One side of a robot's lattice upper arm, this part takes the shoulder drive's torque, up to 100 Nm, and leads it along the arm. From the shoulder axis, with y along the arm, the elbow axis is at 520 mm and the arm ends at 565; it is 88 mm deep.

A steel gear of 78 mm lies on the inner face round the shoulder, with M5 threads every 45° on a 56 mm circle but none towards the elbow; five also hold a guard outside. The shaft's 32 mm head passes through. Top and bottom plates, 6.35 mm thick, meet this side at its edges from y 75 on, with M3 threads at y 90, 170, 285, 380, 480 and 550. A motor bulkhead has M3 threads at y 470, 20 mm either side of the middle. At the elbow, leads pass a 19 mm grommet hole, and a bush has six M3 threads on a 44 mm circle. Two a year.

A flat side with many holes suits laser-cut plate, here 3.04 mm 6061. Eight triangular windows leave edge strips of 11 mm and diagonals of 8 mm. The plate stays solid round the gear and from the bulkhead to the elbow, where screws crowd.

At 100 Nm, an edge strip carries 100 / 0.077 = 1,300 N if the far side of the arm gives no help. Beside a 3.4 mm screw hole, (11 − 3.4) × 3.04 = 23 mm² remain, so 56 MPa.

The gear's screws sit in 5.5 mm clearance holes and could slip under reversing torque. Three 5 mm dowels on the same circle therefore carry it: 100 / 0.028 / 3 = 1,190 N each, or 78 MPa on the plate. Their holes are reamed through the gear's while it is screwed on, so all three bear, and gear and plate stay a pair. The shoulder end is rounded to 44 mm, so it keeps its clearance as the arm turns.

CAD program (FreeCAD, mm):

```python
"""Right truss. The arm's y runs along x here, from the shoulder axis; z = 0 is the inner face, on which the gear lies."""

import FreeCAD as App
import Part
from FreeCAD import Vector
from math import atan2, cos, radians, sin, tan

WEB = 3.04
CHORD = 6.35
SLAB = 7.94
CLEAR = {2.5: 2.9, 3: 3.4, 4: 4.5, 5: 5.5, 6: 6.6}  # ISO 273
REAMED = 0.02


def circle_of(count, diameter, start=0.0, centre=(0, 0)):
    turns = [radians(start + 360 * k / count) for k in range(count)]
    return [(centre[0] + diameter / 2 * cos(t), centre[1] + diameter / 2 * sin(t)) for t in turns]


def grid(us, vs):
    return [(u, v) for u in us for v in vs]


def moved(spots, du, dv=0.0):
    return [(u + du, v + dv) for u, v in spots]


DOWEL = (5, 12)
SHOULDER_HEAD = 32
UPPER_L = 520
UPPER_END = 565
UPPER_HALF = 44
UPPER_BAY, UPPER_NODE = 95, 48
CHORD_SCREW_Y = (90, 170, 285, 380, 480, 550)
CHORD_SCREWS = grid(CHORD_SCREW_Y, (-UPPER_HALF + CHORD / 2, UPPER_HALF - CHORD / 2))
GEAR_CIRCLE = 56
GEAR_SCREWS, GUARD_SCREWS = circle_of(4, GEAR_CIRCLE, -45)[:2], circle_of(8, GEAR_CIRCLE)[2:7]
GEAR_DOWELS = [circle_of(16, GEAR_CIRCLE)[k] for k in (0, 5, 11)]  # they carry the arm's torque
TUBE_BUSH_SCREWS = circle_of(6, 44)
BULKHEAD_Y = 466
BULKHEAD_SCREW_Z = (-20, 20)
ELBOW_HOLE = 19


def bore(shape, spots, d):
    """The shape with a hole through the web at each spot."""
    return shape.cut([Part.makeCylinder(d / 2, WEB + 2, Vector(u, v, -1)) for u, v in spots])


def lattice(node, bay, count, half, chord, bar, r):
    """Triangular windows of a Warren truss along u; the first has its apex at the node, on the +v side."""
    slope = atan2(2 * half - chord, bay / 2)
    apex, base = half - chord / 2 - bar / 2 / cos(slope), half - chord
    wide = (apex + base) / tan(slope)
    windows = []
    for k in range(count):
        u, way = node + k * bay / 2, (-1) ** k
        corners = [(u - wide, -way * base), (u + wide, -way * base), (u, way * apex)][::way]
        points = [Vector(x, y, -1) for x, y in corners]
        window = Part.Face(Part.makePolygon(points + points[:1])).extrude(Vector(0, 0, WEB + 2))
        windows.append(window.makeFillet(r, [e for e in window.Edges if e.BoundBox.ZLength > WEB]))
    return windows


def truss_side():
    """A side of the upper arm, without the holes that only one side has."""
    root = Part.Arc(Vector(0, UPPER_HALF, 0), Vector(-UPPER_HALF, 0, 0), Vector(0, -UPPER_HALF, 0)).toShape()
    sides = Part.makePolygon([
        Vector(0, -UPPER_HALF, 0),
        Vector(UPPER_END, -UPPER_HALF, 0),
        Vector(UPPER_END, UPPER_HALF, 0),
        Vector(0, UPPER_HALF, 0),
    ])
    side = Part.Face(Part.Wire([root] + sides.Edges)).extrude(Vector(0, 0, WEB))
    side = side.cut(lattice(UPPER_NODE + UPPER_BAY / 2, UPPER_BAY, 8, UPPER_HALF, 11, 8, 3))
    return bore(side, CHORD_SCREWS + grid([BULKHEAD_Y + SLAB / 2], BULKHEAD_SCREW_Z), CLEAR[3])


def make_right_truss():
    part = truss_side()
    part = bore(part, [(0, 0)], SHOULDER_HEAD + 0.3)
    part = bore(part, GEAR_SCREWS + GUARD_SCREWS, CLEAR[5])
    part = bore(part, GEAR_DOWELS, DOWEL[0] - REAMED)
    part = bore(part, [(UPPER_L, 0)], ELBOW_HOLE)
    part = bore(part, moved(TUBE_BUSH_SCREWS, UPPER_L), CLEAR[3])
    return part


result = make_right_truss()
Part.show(result)
```
